- At the mouth of a telescopic boom, the inner tube slides on pads set in the top and bottom walls of the outer tube. Design that pad.
- Datum: the outer tube's outside face. Its wall is 10 mm thick, and the inner tube's face lies 20 mm in.
- Each wall has two holes of 49.5 mm, 33 mm either side of the centre line. The inner tube is flat to 51 mm from that line.
- A screwed steel cover closes the holes from outside. Under it lies a ring-shaped shim, 49 mm outside and 25.5 mm inside, nominally 1.9 mm thick, which sets 0.4 mm of play and is changed as the pad wears.
- The bottom pair carries 38 kN with the boom fully out. The inner tube slides 600 mm at 50 mm/s, dry.
- Pads must be changed without taking the boom apart.
- Yearly need: 24.

Changing pads from outside settles the form: a plain cylinder that drops through the hole and is backed by shim and cover. It is turned from oil-filled nylon rod, which runs without grease.

The diameter is 49 mm, loose enough in the 49.5 mm hole to come out by hand. Before the bottom cover is unscrewed, the inner tube's outer end must be propped: otherwise the tube sinks as the screws back out, can trap fingers, and leaves no room for new pads. The length is what the stack leaves: 20 - 1.9 - 0.4 = 17.7 mm. About 8 mm of that sits in the tube's wall, which takes the drag, so the pad needs no screw of its own.

Each loaded pad bears 19 kN. A sliver of its face hangs over the inner tube's rounded corner, which leaves about 1,630 mm2 and a pressure of 12 MPa. That is high for dry sliding, so wear is expected and the shim takes it up. The pad's back rests on the shim's ring, about 1,220 mm2 at 16 MPa, but nothing slides there.

Both ends have a 1 mm chamfer. A new pad goes in either way up, and neither end catches on the hole. A worn one is not turned over: that wins back no length, and the ridge left where its face overhung the corner would then stand on the shim.

CAD program (OpenSCAD, mm):

```openscad
// Mouth pad. Its sliding end lies on z = 0, 19.6 mm in from the outer tube's outside face; z points outward.

$fn = 96;

SHIM = 1.9;  // nominal thickness of the shim behind the pad
OUTER_H = 180;
INNER_H = 140;
OUTER_WALL = 10;
WEAR_D = 49;
WEAR_PLAY = 0.4;  // set, and set again as the pads wear, by the shim behind each
WEAR_T = (OUTER_H - INNER_H) / 2 - OUTER_WALL - WEAR_PLAY - SHIM;

module chamfered_bar(d, z0, z1, edge = 1) {
    rotate_extrude()
        polygon([
            [0, z0],
            [d / 2 - edge, z0],
            [d / 2, z0 + edge],
            [d / 2, z1 - edge],
            [d / 2 - edge, z1],
            [0, z1]
        ]);
}

length = WEAR_T + OUTER_WALL;

chamfered_bar(WEAR_D, 0, length);
```
